Two battery packs, each 1.8 kg and 58 wide, 185 long and 86 high, lie side by side in a survey drone, 2 mm apart, and need a tray under them. With y aft from the rotors' midpoint, they reach from y -368 to -183, with a foam pad 10 mm thick at each end. Upright 3 mm plates carry the tray: one ends at y -378, one stands below from y -190 to -187, and one begins at y -108. A stop 3 mm thick stands on the tray from y -173 to keep the packs forward. Two straps 20 mm wide pass round both packs and the tray at y -318 and -206. The pod is 125 mm wide inside at the tray's front and about 156 mm by the packs' rear end. Flight reaches 4 g, which makes 141 N from the packs. Yearly quantity: 120.

At 141 N over a span of 188 mm, a flat plate will do, and every neighbour can key into it. I use 3 mm birch plywood, laser-cut with its face grain along y, from support to support. Across that grain, such thin plywood is several times weaker and could break under this load.

The tray tapers from 140 mm wide to 118 mm at the front to stay inside the pod. Two tabs at each end enter the end plates, and slots take the middle support and the stop, so the parts locate one another for bonding.

Each strap drops through slots 6 × 22 mm, centred 61.5 mm out, right at the packs' outer edges, so it pulls nearly straight down. Six windows of 38 × 40 mm save mass under the packs. Where the front pair overlaps the front strap's slots, about 48 mm of wood remains, and an even load would stress it to about 37 MPa. The packs are stiff and reach almost to the front support and over the rear one, so the true figure is lower. A seventh window lightens the part behind the stop.

CAD program (CadQuery, mm):

```python
"""Battery tray."""

import cadquery as cq

PLY = 3
SLOT_PLAY = 0.15
BATTERY_FRAME_Y = -381
TRAY_FORMER_Y = -190
MAIN_FRAME_Y = -108
TAB = 16
DECK_TAB_X = 30
PACK, PACK_GAP, PACK_PAD = (58, 185, 86), 2, (110, 20, 10)  # the pads at both ends give, so that packs up to 195 long go in
PACK_X = (PACK[0] + PACK_GAP) / 2
PACK_Y = BATTERY_FRAME_Y + PLY + PACK_PAD[2] + PACK[1] / 2
STOP_Y = PACK_Y + PACK[1] / 2 + PACK_PAD[2]
STRAPS_Y = (-318, -206)
STRAP_WIDTH = 20
STRAP_SLOT = 6


def slot(body, points, length):
    """The slot for a plywood tab."""
    return body.pushPoints(points).rect(length + SLOT_PLAY, PLY + SLOT_PLAY).cutBlind(PLY)


front = BATTERY_FRAME_Y + PLY
edge = [(59, front), (67.5, -332), (70, -290), (70, STOP_Y), (50, MAIN_FRAME_Y)]
tray = (
    cq.Workplane("XY")
    .polyline(edge + [(-x, y) for x, y in edge[::-1]])
    .close()
    .extrude(PLY)
    .pushPoints([(side * DECK_TAB_X, y) for side in (-1, 1) for y in (front, MAIN_FRAME_Y)])
    .rect(TAB, 2 * PLY)
    .extrude(PLY)
)
tray = slot(
    tray,
    [(side * DECK_TAB_X, STOP_Y + PLY / 2) for side in (-1, 1)] + [(0, TRAY_FORMER_Y + PLY / 2)],
    TAB,
)
tray = (
    tray.pushPoints([(side * (PACK_X + (PACK[0] + STRAP_SLOT - 1) / 2), y) for side in (-1, 1) for y in STRAPS_Y])
    .rect(STRAP_SLOT, STRAP_WIDTH + 2)
    .cutBlind(PLY)
)
pack_windows = (
    cq.Workplane("XY")
    .center(0, PACK_Y - 8)
    .rarray(2 * PACK_X - 4, 56, 2, 3)
    .rect(38, 40)
    .extrude(PLY)
    .edges("|Z")
    .fillet(8)
)
rear_window = (
    cq.Workplane("XY")
    .center(0, (STOP_Y + MAIN_FRAME_Y) / 2 + 2)
    .rect(72, 40)
    .extrude(PLY)
    .edges("|Z")
    .fillet(10)
)

result = tray.cut(pack_windows).cut(rear_window)
```
